Track belts stretch, so a roller on each track arm can be moved along a slot and clamped. Design what the roller's M10 screw is tightened into. There are four per robot, 240 a year.

The arm is 12 mm aluminium plate. Its slot is 14 mm wide and 66 mm long overall, with round ends. The screw comes from the outer side, through a stack that bears on the arm's outer face, and its end stops 0.5 mm short of the inner face. Behind the inner face, the hull passes at 5 mm when the arm swings.

The belt presses the roller with up to 1.9 kN, about 600 N of it along the slot. The mechanic works from outside and cannot get a spanner behind the arm. At least 35 mm of adjustment is wanted. Mud and water reach everything.

Since no spanner fits behind the arm, the nut must hold itself. I give it a tongue that slides in the slot and a flat base behind the plate. The tongue is 13.8 mm wide with round ends, 0.2 mm under the slot, so it cannot turn. It is 25.8 mm long, which leaves 40 mm of travel.

The thread has to be in the tongue, because the screw never gets as far as the base. The tongue is 11.5 mm high, half a millimetre less than the plate, so that the screw clamps the arm and not the nut. That gives 11 mm of engaged M10 thread. In aluminium that would be short for a screw that is loosened at every adjustment, so the nut is 42CrMo4, zinc-plated.

The base is 32 x 24 mm and only 3.5 mm thick, which leaves 1.5 mm to the hull. The whole part is milled from a block.

CAD program (build123d, mm):

```python
"""Tension nut. Slides in the arm's slot with the tension roller, to tighten the belt.
x runs along the slot, and z outward from the robot's middle: the arm's inner face is at z = 132, its outer face at 144."""

from math import asin, atan2, cos, hypot, sin
from build123d import *

ARM_IN = 132
ARM_T = 12
ARM_OUT = ARM_IN + ARM_T
SLOT_W = 14
Z = Vector(0, 0, 1)


def outline(corners, plane=Plane.XY):
    """A polygon; a corner's third number is its radius, or its chamfer if negative."""
    area = sum(a[0] * b[1] - b[0] * a[1] for a, b in zip(corners, corners[1:] + corners[:1]))
    with BuildSketch(plane) as sketch:
        Polygon(*[c[:2] for c in (corners if area > 0 else corners[::-1])], align=None)
        for x, y, edge in (c for c in corners if len(c) > 2 and c[2]):
            corner = sketch.vertices().sort_by_distance((x, y, 0))[0]
            fillet(corner, edge) if edge > 0 else chamfer(corner, -edge)
    return sketch.sketch


def section(*corners):
    """Half the section of a round piece, as (r, z) corners."""
    return outline(list(corners), Plane.XZ)


def oblong(x0, x1, y0, y1, radius=0, plane=Plane.XY):
    return outline([(x0, y0, radius), (x1, y0, radius), (x1, y1, radius), (x0, y1, radius)], plane)


def wrapped(circles, plane=Plane.XY, grow=0):
    """The face inside a cord laid anticlockwise round circles (x, y, r); it passes a circle of negative r on the other side."""
    circles, runs, edges = [(x, y, r + grow) for x, y, r in circles], [], []
    for (x0, y0, r0), (x1, y1, r1) in zip(circles, circles[1:] + circles[:1]):
        heading = atan2(y1 - y0, x1 - x0) - asin((r1 - r0) / hypot(x1 - x0, y1 - y0))
        side = Vector(sin(heading), -cos(heading))
        runs.append((Vector(x0, y0) + side * r0, Vector(x1, y1) + side * r1))
    for (start, end), (following, _) in zip(runs, runs[1:] + runs[:1]):
        edges.append(Edge.make_line(start, end))
        if (following - end).length > 1e-6:
            edges.append(Edge.make_tangent_arc(end, end - start, following))
    return plane * Face(Wire(edges))


def level(z):
    return Plane.XY.offset(z)


def spot(x, y, z, out=Z):
    """The place of a hole or screw; its own z points out of the work."""
    return Plane((x, y, z), z_dir=out).location


def sink(places, *profile):
    """Takes a round hollow of (r, z) corners out of the part, at each place."""
    floor = [(0, profile[-1][1])] if profile[-1][0] else []
    tool = Solid.revolve(section((0, profile[0][1]), *profile, *floor).face(), 360, Axis.Z)
    add([place * tool for place in places], mode=Mode.SUBTRACT)


def drill(places, d, depth, above=0):
    sink(places, (d / 2, above), (d / 2, -depth))


with BuildPart() as p:
    extrude(oblong(-16, 16, -12, 12, 3, level(ARM_IN)), -3.5)
    extrude(wrapped([(x, 0, SLOT_W / 2 - 0.1) for x in (-6, 6)], level(ARM_IN)), ARM_T - 0.5)
    drill([spot(0, 0, ARM_OUT)], 10, ARM_T + 3.5)

result = p.part
```
